One half of a two-part shroud closes the gap between a robot's round upper arm and its elbow; the same half serves both arms, 400 a year, and bears only knocks. Taking the elbow axis as zero and measuring up, the upper arm is a 66 mm tube that ends at 72 mm, a metal neck 20 mm deep (front to back) and 44 mm wide runs down from it, with a place for fixing on its flank at 64 mm, and the elbow's drive sits in a ring of 31.5 mm radius and 62 mm width. A plug beside the neck stands 30 mm out from the middle plane, up to 13 mm behind the axis and 45 mm up. The forearm folds forward by 140 degrees, and its front edge then passes through points 18.5 mm forward and 46 up, and 35 forward and 70 up.

The shape must run from a round tube into the elbow and still let the forearm fold into it. At 400 a year I print it in PA12, which needs no tool.

The skin starts flush with the 66 mm tube, 0.3 mm below it, and has a wall of 2 mm. Over the plug a full wall would touch it, and to thin the wall to 1 mm is not enough: 13 mm behind the axis the thinned wall's inside would lie only 28.5 mm out, so the plug's rear corner, 30 mm out, would run 1.5 mm into it and through the skin. So the wall there swells into a flat blister 1 mm thick, with its inside 30.5 mm out, from the axis to 14 mm behind it and up to 47 mm; its outside, at 31.5 mm, still keeps within the shroud's greatest width.

The front is cut back along a crook that stays about 2 mm clear of the folded forearm. A wall about 2 mm thick closes the shroud along that cut.

One M3 screw holds the half, sunk in a post that stands on the neck's flank. The lower edge follows the elbow's ring at 0.5 mm, so the half cannot swing far round its single screw. The seam to the other half is 0.4 mm wide.

The model, in CadQuery:

```python
"""Arm shroud B. The origin lies 147 mm above the elbow's axis; X points forward and Z up."""

import math
import cadquery as cq

FAR = 400
UPPER_ARM = 147
CLEAR_D = 3.4
SINK_D = 6.2
SMALL_RING = 31.5
ELBOW_NECK, ELBOW_NECK_OUT = 10, 22
ARM_SHROUD = ((-123, -29, 28, 31.6, 2.4), (-108, -30, 29, 31.6, 2.3), (-92, -31, 31, 32, 2.1), (-75.3, -33, 33, 33, 2))
ELBOW_RELIEF = ((5, 22), (9, 40), (18, 50), (33, 71))  # the crook that lets the elbow fold 140 degrees
SEAM_GAP = 0.4


def panel(u0, u1, v0, v1, r, depth):
    """A plate in (x, z) with round corners, from y = 0 to the depth."""
    return (
        cq.Workplane()
        .box(u1 - u0, depth, v1 - v0, centered=False)
        .edges("|Y")
        .fillet(r)
        .translate((u0, 0, v0))
    )


def oval(z, back, front, half, fullness):
    points = []
    for k in range(40):
        c, s = -math.cos(k * math.tau / 40), math.sin(k * math.tau / 40)
        reach = (abs(c) ** fullness + abs(s) ** fullness) ** (-1 / fullness)
        points.append(cq.Vector((front + back) / 2 + (front - back) / 2 * c * reach, half * s * reach, z))
    return cq.Wire.assembleEdges([cq.Edge.makeSpline(points, periodic=True, parameters=list(range(41)))])


def even(rows):
    """Rows at even steps, on curves through the given ones that never overshoot them."""
    steps = [math.hypot(b[0] - a[0], 2 * max(abs(v - u) for u, v in zip(a[1:4], b[1:4]))) for a, b in zip(rows, rows[1:])]
    rates = [[(v - u) / h for u, v in zip(a, b)] for a, b, h in zip(rows, rows[1:], steps)]
    slopes = [rates[0], *([2 * p * q / (p + q) if p * q > 0 else 0 for p, q in zip(a, b)] for a, b in zip(rates, rates[1:])), rates[-1]]
    out, count = [], max(round(sum(steps) / 14), 6)
    for i in range(count):
        s, k = i * sum(steps) / (count - 1), 0
        while k < len(steps) - 1 and s > steps[k]:
            s, k = s - steps[k], k + 1
        t, h = s / steps[k], steps[k]
        out.append([(1 + 2 * t) * (1 - t) ** 2 * a + t * (1 - t) ** 2 * h * p + t * t * (3 - 2 * t) * b + t * t * (t - 1) * h * q
                    for a, b, p, q in zip(rows[k], rows[k + 1], slopes[k], slopes[k + 1])])
    return out


def skin(rows, wall=0, open_ends=False):
    """A smooth solid through the rows; with a wall, the room inside it."""
    low, high, end = rows[0][0], rows[-1][0], -0.5 if open_ends else wall
    inner = [(low + end + (z - low) * (1 - 2 * end / (high - low)), back + min(wall, half / 4), front - min(wall, half / 4),
              half - min(wall, half / 4), fullness) for z, back, front, half, fullness in rows]
    return cq.Workplane(obj=cq.Solid.makeLoft([oval(*row) for row in even(inner)]))


BOLT_GRIP = 3
BOLT_SEAT = (0, ELBOW_NECK_OUT + 3, -83)  # the point under the head


def post(d, start, end):
    """A cylinder on the bolt's axis, from start to end outward of its seat."""
    x, y, z = BOLT_SEAT
    return cq.Workplane("XZ", origin=(x, y + end, z)).circle(d / 2).extrude(end - start)


def elbow_crook(margin=0):
    corners = [(x - margin, z - UPPER_ARM) for x, z in ELBOW_RELIEF]
    corners += [(60, ELBOW_RELIEF[-1][1] - UPPER_ARM + 4), (60, -UPPER_ARM)]
    return cq.Workplane("XZ").polyline(corners).close().extrude(FAR, both=True)


room = skin(ARM_SHROUD, 2, open_ends=True).cut(elbow_crook(2.5))

# A post from the skin in to the frame, with the screw sunk deep in it
boss = post(11, -BOLT_GRIP, 60).intersect(skin(ARM_SHROUD, 1))

neck = (
    cq.Workplane(origin=(0, 0, -FAR))
    .rect(2 * (ELBOW_NECK + 3), 2 * (ELBOW_NECK_OUT + 0.3))
    .extrude(FAR - 90)
)
ring = cq.Workplane("XZ", origin=(0, 0, -UPPER_ARM)).circle(SMALL_RING + 0.5).extrude(FAR, both=True)
half_space = cq.Workplane("XZ", origin=(0, FAR, 0)).rect(2 * FAR, 2 * FAR).extrude(FAR - SEAM_GAP / 2)

left = (
    skin(ARM_SHROUD)
    .union(panel(-15, 0, -UPPER_ARM, -99, 4, 31.5))  # a flat blister over the elbow's plug
    .cut(elbow_crook())
    .cut(room)
    .cut(panel(-14, 0, -UPPER_ARM, -100, 3, 30.5))  # the plug's room inside it
    .cut(neck)
    .cut(ring)
    .union(boss)
    .intersect(half_space)
    .cut(post(CLEAR_D, -BOLT_GRIP, 0))
    .cut(post(SINK_D, 0, 20))
)

result = left.mirror("XZ")
```
